- Sits between a nut and the moulded plastic jaw of an outdoor cable connector, and spreads the clamp force.
- Datum: the axis of the M8 bolt.
- Above: a steel nut, 13 mm across flats, which turns on the washer under load.
- Below: a glass-filled polyamide crown, arched to a 34.5 mm radius about an axis square to the bolt. Along that axis it is 21 mm wide, with a slot about 9.2 mm wide down its middle for the bolt.
- Load: 11 kN. The jaw rocks up to 17° under the washer, which stays square to the bolt.
- Rain, for the life of the cable.
- 200,000 a year.

Without a washer, the nut would reach only 1.9 mm onto the plastic at each side of the slot. A 22.5 mm disc covers the crown's full 21 mm width, about 5.9 mm at each side. The 8.4 mm hole keeps it close to the bolt, and the nut's flat face holds it square.

It has to bridge the slot under 11 kN, so it is 2.5 mm thick, in C45 that is hardened after blanking and tempered to 300 to 370 HV. The hole is more than three times the thickness, which suits a plain piercing punch. Heavy zinc plating protects it from rain. The steel must be no harder than that, or hydrogen from the plating bath could crack the disc under its lasting load.

A flat face on an arch touches along a line and beds into the plastic as the nut is tightened. That is accepted so that the jaw can rock. The lost clamp force, and whether the disc stays flat, must be tested.

The model, in CadQuery:

```python
"""Washer."""

import cadquery as cq

WASHER_D, WASHER_HOLE, WASHER_T = 22.5, 8.4, 2.5

result = (
    cq.Workplane("XY")
    .circle(WASHER_D / 2)
    .circle(WASHER_HOLE / 2)
    .extrude(WASHER_T)
)
```
